In a balance, a current-carrying coil in a magnetic gap holds up the load, so the field is the instrument's scale. This part supplies it.

It stands in a round soft-steel pot, in a centring recess 24.4 mm wide. From the recess floor to the pot's rim is 13 mm, of which the top 6 mm belong to a steel pole shoe 25 mm across. The pot's bore is 32.2 mm, so the gap round the shoe is 3.6 mm wide and 6 mm high. A 4 mm dowel runs up the axis and centres the shoe on the pot.

We need about 0.35 T in the gap after leakage. The room varies from 5 to 35 °C. A sensor in the pot corrects for temperature, but the less it has to correct, the better. No loose grains may reach the gap. Quantity: 3,000 a year.

Drift decides the material. Neodymium magnets lose about 0.11% per kelvin, which is 0.55 g on a 500 g load. Samarium cobalt loses about 0.04%, a third of that, and is still strong enough for a short magnet.

The stack leaves 7 mm of height, and the recess allows a diameter of 24 mm. The face is then 436 mm², against a gap area of about 540 mm². With 1.0 T of remanence, 1.0 / (540/436 + 3.6/7) gives about 0.57 T before leakage. Leakage takes much of the difference from the 0.35 T needed. Estimated from the flux paths, a little over a third as much flux as crosses the gap strays over the top from shoe to rim, and about a third as much strays from the magnet's side to the pot wall. The magnet thus feeds about 1.7 times the gap's flux, and 1.0 / (1.7 × 540/436 + 3.6/7) gives about 0.38 T. That meets the need, but with under a tenth to spare on a rough estimate, so measure the field in a first pot before ordering magnets in quantity.

It is a plain ring, pressed, sintered and ground, since the material is too brittle for threads or steps. The 4.6 mm bore clears the dowel by 0.3 mm all round, so the dowel centres the steel and never loads the magnet. Outer edges have 0.4 mm chamfers against chipping, and nickel plating keeps grains in.

The part in build123d (millimetres):

```python
"""Magnet."""

from build123d import *

MAGNET_D = 24
MAGNET_H = 7
MAGNET_BORE = 4.6


def turned(*points):
    """A piece of revolution about Z from the (radius, z) corners of its section."""
    with BuildPart() as piece:
        with BuildSketch(Plane.XZ):
            Polygon(*points, align=None)
        revolve(axis=Axis.Z)
    return piece.part


stock = 0

a, r, h = MAGNET_BORE / 2, MAGNET_D / 2, MAGNET_H + stock

result = turned((a, 0), (r - 0.4 - stock / 2, 0), (r, 0.4 + stock / 2), (r, h - 0.4 - stock / 2), (r - 0.4 - stock / 2, h), (a, h))
```
